This part hangs from a palletizing robot's forearm and carries the tool's drive and 120 kg. From the pivot axis, in mm: x forward, y up, z toward the levelling rod.

- It straddles the forearm's tip, 140 wide, radius 58. Shaft necks of 60 pass each side; their 80 heads seat at z = ±98, under caps with six M6 on a 98 circle.
- The rod pushes 10 kN at (315.5, 237.7), on two 30 × 55 × 17 taper bearings between z = 78 and 125.
- The drive bolts on from below at x = 205, y = −56: 190 pilot, eight M8 on a 175 circle. Its motor, 130 square, stands 188 above and lifts out upward.
- Two M12 switches face the tip, held 88 from the pivot, 10° below level, at z = ±18.
- A forearm lug at radius 93, z = −83, behind the pivot and 14° above it when the forearm is level, stops against it with 2 kN m, with the forearm pointing 28° above and 123° below level.
- The far flank takes a harness clamp (116, −30), hose bracket (206, −12) and junction box (205, 112).

400 yearly.

The motor must lift out upward and the tip must enter from behind, so the housing is a tub, open above and at the back. It hangs at the arm's end, where each kilogram costs payload, hence A356. Sand casting over one core forms tub, cheeks and rod eye together.

- Walls are 14 mm and the tub is 216 mm wide, which leaves 29 mm beside the motor for its leads.
- The floor is 28 mm thick at the middle. The recess that centres the drive is 4 mm deep there and 1.5 mm at its sides, where the underside rises with its draft, and 24 mm remains for M8 threads 16 mm deep.
- The cheeks swell to bosses between z = 74 and 112, 4 mm clear of the tip. Each has a 60 mm bore and an 80 mm pocket for the shaft's head.
- A horn carries the rod's eye and spreads its 10 kN into the near flank.
- Windows in both flanks save weight and support the core.
- The switches' lug, and the two stops for the forearm's lug, are cast on.

Both cheeks are milled and bored from outside, the far one trued to the near one.

The part in CadQuery (millimetres):

```python
"""Wrist housing. The origin is on the pivot axis, midway between the cheeks; y is up and z toward the rod, but x points backward, against the brief's."""

import math
import cadquery as cq

FLANGE_AHEAD = 205
FRONT_LINK, FRONT_LINK_ANGLE = 395, 143  # from the pivot to the rod's pin: distance and angle
ROD_IN, ROD_OUT, ROD_GAP = 128, 175, 3  # faces of the rod eyes, and their gap to the next link
STOCK = 3
DRAFT = 1.5
LEAD = 1
BREAK_OUT = 0.5
PITCH = {3: 0.5, 4: 0.7, 5: 0.8, 6: 1, 8: 1.25, 10: 1.5, 12: 1.75, 16: 2}


def polar(radius, angle, about=(0, 0)):
    return about[0] + radius * math.cos(math.radians(angle)), about[1] + radius * math.sin(math.radians(angle))


def ring(diameter, count, start=0.0):
    return [polar(diameter / 2, start + 360 * k / count) for k in range(count)]


def up(z, at=(0, 0)):
    return cq.Plane((*at, z), (1, 0, 0), (0, 0, 1))


def down(z, at=(0, 0)):
    return cq.Plane((*at, z), (1, 0, 0), (0, 0, -1))


FRONT_PIN = polar(FRONT_LINK, FRONT_LINK_ANGLE)


def turned(profile, plane, points=((0, 0),)):
    """Solids of revolution from (radius, z) points, standing at points of a plane."""
    solid = cq.Workplane("XZ").polyline(profile).close().revolve(360, (0, 0), (0, 1)).val()
    return cq.Workplane(plane).pushPoints(points).eachpoint(lambda at: solid.moved(at), True)


def belt(circles, plane, inset=0.0):
    """A closed outline of tangents and arcs round circles (x, y, r), anticlockwise. r < 0 is a hollow, r = 0 a sharp corner."""
    circles = [(x, y, r - inset if r else 0) for x, y, r in circles]
    if len(circles) == 1:
        x, y, r = circles[0]
        return cq.Workplane(plane).moveTo(x, y).circle(r)

    def spot(circle, heading):
        return polar(circle[2], heading - 90, circle)

    pairs = list(zip(circles, circles[1:] + circles[:1]))
    headings = [math.degrees(math.atan2(b[1] - a[1], b[0] - a[0]) - math.asin(max(-1, min(1, round((b[2] - a[2]) / math.dist(a[:2], b[:2]), 12))))) for a, b in pairs]
    outline = cq.Workplane(plane).moveTo(*spot(circles[0], headings[-1]))
    for k, (a, b) in enumerate(pairs):
        come, go = headings[k - 1], headings[k]
        if a[2]:
            sweep = (go - come) % 360 if a[2] > 0 else -((come - go) % 360)
            outline = outline.threePointArc(spot(a, come + sweep / 2), spot(a, go))
        if math.dist(spot(a, go), spot(b, go)) > 1e-4:
            outline = outline.lineTo(*spot(b, go))
    return outline.close()


def corners(points):
    """The circles of an anticlockwise polygon whose corners (x, y, r) are rounded."""
    circles = []
    for a, (x, y, r), c in zip(points[-1:] + points, points, points[1:] + points[:1]):
        come, go = math.atan2(y - a[1], x - a[0]), math.atan2(c[1] - y, c[0] - x)
        turn = (go - come + math.pi) % math.tau - math.pi
        r = math.copysign(r, turn)
        circles.append((*polar(r / math.cos(turn / 2), math.degrees(come + turn / 2) + 90, (x, y)), r))
    return circles


def oblong(x0, x1, y0, y1, r):
    return corners([(x0, y0, r), (x1, y0, r), (x1, y1, r), (x0, y1, r)])


def slab(circles, z0, z1, parting, low=0, high=0, draft=DRAFT):
    """A cast body from z0 to z1, widest nearest the parting, with its low and high rims rounded."""
    widest = min(max(parting, z0), z1)
    sections = [belt(circles, up(z), abs(z - widest) * math.tan(math.radians(draft))).val() for z in sorted({z0, widest, z1})]
    body = cq.Workplane(obj=cq.Solid.makeLoft(sections, True))
    if low:
        body = body.faces("<Z").edges().fillet(low)
    if high:
        body = body.faces(">Z").edges().fillet(high)
    return body


def prism(circles, plane, height):
    return belt(circles, plane).extrude(height)


def tapped(plane, points, size, depth, through=False):
    """Tapped holes at points of a face, whose normal points out of the metal."""
    r = round(size - PITCH[size] + 0.01, 1) / 2
    profile = [(0, 0), (size / 2, 0), (size / 2, -depth)]
    if through:
        profile += [(0, -depth)]
    else:
        drilled = depth + 3 * PITCH[size]
        profile += [(r, -depth), (r, -drilled), (0, -drilled - r * math.tan(math.radians(20)))]
    return turned(profile, plane, points)


def seat(plane, d, depth, lead=LEAD):
    """An H7 bore below a face, with a lead-in."""
    # Above the boring head's 100 it is circled with an end mill and brought to size by the cutter's offset
    r = d / 2
    mouth = [(r + lead, 0), (r, -lead)] if lead else [(r, 0)]
    return turned([(0, 0), *mouth, (r, -depth), (0, -depth)], plane)


def facing(plane, d, stock=STOCK):
    """A milled face: the metal above a circle of the plane is taken away."""
    return cq.Workplane(plane).circle(d / 2).extrude(stock + 1)


FLANGE = 190  # the reducer's case flange
CASE_POINTS = ring(175, 16, 11.25)
ROD_BEARING_OD, ROD_BEARING_CUP = 55, 13  # cup: width of the outer ring
PAIR_GAP = 4
ROD_SEAL = (40, 52, 7)
WRIST_SEAL = (60, 80, 8)
HOLDER_POINTS = [(-28, 0), (28, 0)]
EYE_R = 44
EYE_CORED = 42
EYE_WIDE = ROD_OUT - ROD_IN
ROD_CAP_POINTS = ring(69, 6)
ROD_PAIR = 31  # middle of the pair
ROD_CUP_AT = ROD_PAIR - (PAIR_GAP / 2 + ROD_BEARING_CUP)  # front of the first outer ring
ROD_CAP_AT = ROD_GAP + EYE_WIDE


def bearing_eye(cap, back):
    """Machining of an eye that holds a pair of rod bearings and their seal."""
    depth = ROD_CAP_AT - ROD_CUP_AT
    return [facing(cap, 2 * EYE_R + 4), seat(cap, ROD_BEARING_OD, depth), tapped(cap, ROD_CAP_POINTS, 5, 11),
            facing(back, 2 * EYE_R + 4), seat(back, ROD_SEAL[1], EYE_WIDE - depth + BREAK_OUT)]


BRACKET_FACE = ROD_IN - ROD_GAP
BUFFERS_AT = (-28, 123)
SWITCH_ANGLE = 190
CAM_WIDE = 36
TILT_ANGLE = 14
TILT_HALF = 13
TILT_Z = -83
TILT_BUFFER = (30, 16, 6)
TILT_INNER = TILT_Z + TILT_BUFFER[1] / 2
WRIST_HALF, WRIST_WALL, WRIST_UNDER, WRIST_FLOOR, WRIST_BOSS = 108, 14, -60, -32, (67, 74, 112)
ADAPTER_TOP = WRIST_UNDER + 4
WRIST_SIDE = corners([(-340, WRIST_UNDER, 8), (20, WRIST_UNDER, 30), (20, 56, 30), (-196, 208, 8), (-228, 208, 20), (-340, 90, 8)])
WRIST_NOSE, WRIST_FRONT = 92, -320
WRIST_HORN = [(*FRONT_PIN, 40), (-352, 142, -56), (-222, 96, 20), (-90, 113, 16)]
WRIST_WINDOW = corners([(-186, -4, 12), (-58, -4, 20), (-186, 116, 24)])
WRIST_OPENING = 140
WRIST_PADS = [(-183, -28), (-105, -28)]
WRIST_CAP_POINTS = ring(98, 6, 30)
LONG_POINTS = [p for p in CASE_POINTS if min(map(abs, p)) < 30]
WRIST_CLAMP = (-116, -30)
OUTLET_POINTS = [(-32, 30), (32, 30)]
OUTLET_FACE = cq.Plane((-236, -12, -WRIST_HALF - 3), (0, 1, 0), (0, 0, -1))
SWITCH = (12, 17)
SWITCH_WALL = (88, 8)
SWITCH_FACE = cq.Plane((*polar(SWITCH_WALL[0], SWITCH_ANGLE), 0), (0, 0, 1), (*polar(-1, SWITCH_ANGLE), 0))
JUNCTION_FACE = cq.Plane((-205, 112, -WRIST_HALF), (0, 1, 0), (0, 0, -1))
JUNCTION_POINTS = [(-34, 0), (34, 0)]
TILT_REACH = TILT_HALF + TILT_BUFFER[2]
TILT_STOPS = [corners([(28, -62, 4), (112, -33, 5), (112, -TILT_REACH, 2), (40, -TILT_REACH, 2)]), oblong(50, 112, TILT_REACH, TILT_REACH + 18, 2)]
WRIST_HEAD = 80
WRIST_HEAD_FLOOR = 98


def sole(y):
    """A plane over the flange, facing down."""
    return cq.Plane((-FLANGE_AHEAD, y, 0), (1, 0, 0), (0, -1, 0))


def wrist_plan(wall, y0, y1):
    """The housing seen from above, with its round nose."""
    half, nose = WRIST_HALF - wall, WRIST_NOSE - wall
    plan = corners([(WRIST_FRONT + wall, 0, 0), (WRIST_FRONT + wall + 4, -half, nose), (110, -half, 0), (110, half, 0), (WRIST_FRONT + wall + 4, half, nose)])
    return prism(plan, cq.Plane.named("XZ", (0, y1, 0)), y1 - y0)


def tilt_stops():
    return [slab(plan, 1 - WRIST_BOSS[2], TILT_INNER, 0).rotate((0, 0, 0), (0, 0, 1), TILT_ANGLE + angle)
            for plan, angle in zip(TILT_STOPS, BUFFERS_AT)]


def wrist_skin():
    r, inner, outer = WRIST_BOSS
    skin = (
        slab(WRIST_SIDE, -130, 130, 0)
        .intersect(wrist_plan(0, -100, 300))
        .union(slab(WRIST_HORN, 82, WRIST_HALF + 1, 82, high=4))
        .union(slab([(*FRONT_PIN, EYE_R + 1)], BRACKET_FACE - EYE_WIDE - STOCK, BRACKET_FACE + STOCK, 0))
        .union(slab([(0, 0, r + 2)], -outer - STOCK, outer + STOCK, 0))
        .union(tilt_stops()[0])
    )
    for x, y in WRIST_PADS:
        skin = skin.union(slab([(x, y - 10, 13), (x, y + 10, 13)], 100, WRIST_HALF + 3, 0, high=2))
    outlet = slab([(*at, 12) for at in OUTLET_POINTS], -8, 0, -8, high=2)
    skin = skin.union(outlet.val().moved(OUTLET_FACE.location))
    x, y = WRIST_CLAMP
    return skin.union(slab(oblong(x - 40, x + 40, y - 18, y + 18, 8), -WRIST_HALF - 3, -100, 0, 2))


def wrist_room():
    r, inner, outer = WRIST_BOSS
    half = WRIST_OPENING / 2
    room = wrist_plan(WRIST_WALL, WRIST_FLOOR, 230).union(
        prism(oblong(-92, 140, WRIST_WALL - WRIST_HALF, WRIST_HALF - WRIST_WALL, 20), cq.Plane.named("XZ"), 100)
    )
    for high, thick in ((13, SWITCH_WALL[1]), (-18, 20)):  # the switches' lug and its foot
        room = room.cut(prism(oblong(-CAM_WIDE, CAM_WIDE, -high, 36, 5), SWITCH_FACE, -thick))
    for stop in tilt_stops():
        room = room.cut(stop)
    for side in (up(inner), down(-inner)):
        room = room.cut(prism([(0, 0, r + 4)], side, 40))
    return (
        room.cut(prism(WRIST_HORN, up(82), 40))
        .union(prism(oblong(-half, half, -half, half, 28), sole(WRIST_UNDER + 40), 60))
        .union(slab(WRIST_WINDOW, -135, 135, 0, draft=1.1))
        .union(slab([(0, 0, 28)], -140, 140, 0, draft=1.1))
        .union(slab([(*FRONT_PIN, EYE_CORED / 2 + 3)], 60, 140, 0))
    )


def wrist_cuts():
    """The machining of the casting."""
    cuts = []
    for face in (up(WRIST_BOSS[2]), down(-WRIST_BOSS[2])):
        cuts += [facing(face, 138), tapped(face, WRIST_CAP_POINTS, 6, 15)]
    for face in (up(WRIST_HEAD_FLOOR), down(-WRIST_HEAD_FLOOR)):
        cuts += [facing(face, WRIST_HEAD, WRIST_BOSS[2] - WRIST_HEAD_FLOOR),
                 seat(face, WRIST_SEAL[0], WRIST_HEAD_FLOOR - WRIST_BOSS[1] + 1)]
    cuts += bearing_eye(down(BRACKET_FACE - EYE_WIDE, FRONT_PIN), up(BRACKET_FACE, FRONT_PIN))
    cuts += [tapped(up(WRIST_HALF + 3, at), [(0, 9), (0, -9)], 8, 9) for at in WRIST_PADS]
    cuts += [
        tapped(down(-WRIST_HALF - 3, WRIST_CLAMP), HOLDER_POINTS, 6, 11.5),
        tapped(OUTLET_FACE, OUTLET_POINTS, 6, 14),
        tapped(JUNCTION_FACE, JUNCTION_POINTS, 4, WRIST_WALL, True),
        seat(sole(WRIST_UNDER), FLANGE, ADAPTER_TOP - WRIST_UNDER, 0),
        tapped(sole(ADAPTER_TOP), LONG_POINTS, 8, 16),
        cq.Workplane(SWITCH_FACE)
        .pushPoints([(side * CAM_WIDE / 2, 0) for side in (1, -1)])
        .circle((SWITCH[0] + 0.5) / 2)
        .extrude(-SWITCH_WALL[1]),
    ]
    return cuts


housing = wrist_skin().cut(wrist_room())
for tool in wrist_cuts():
    housing = housing.cut(tool)

result = housing
```
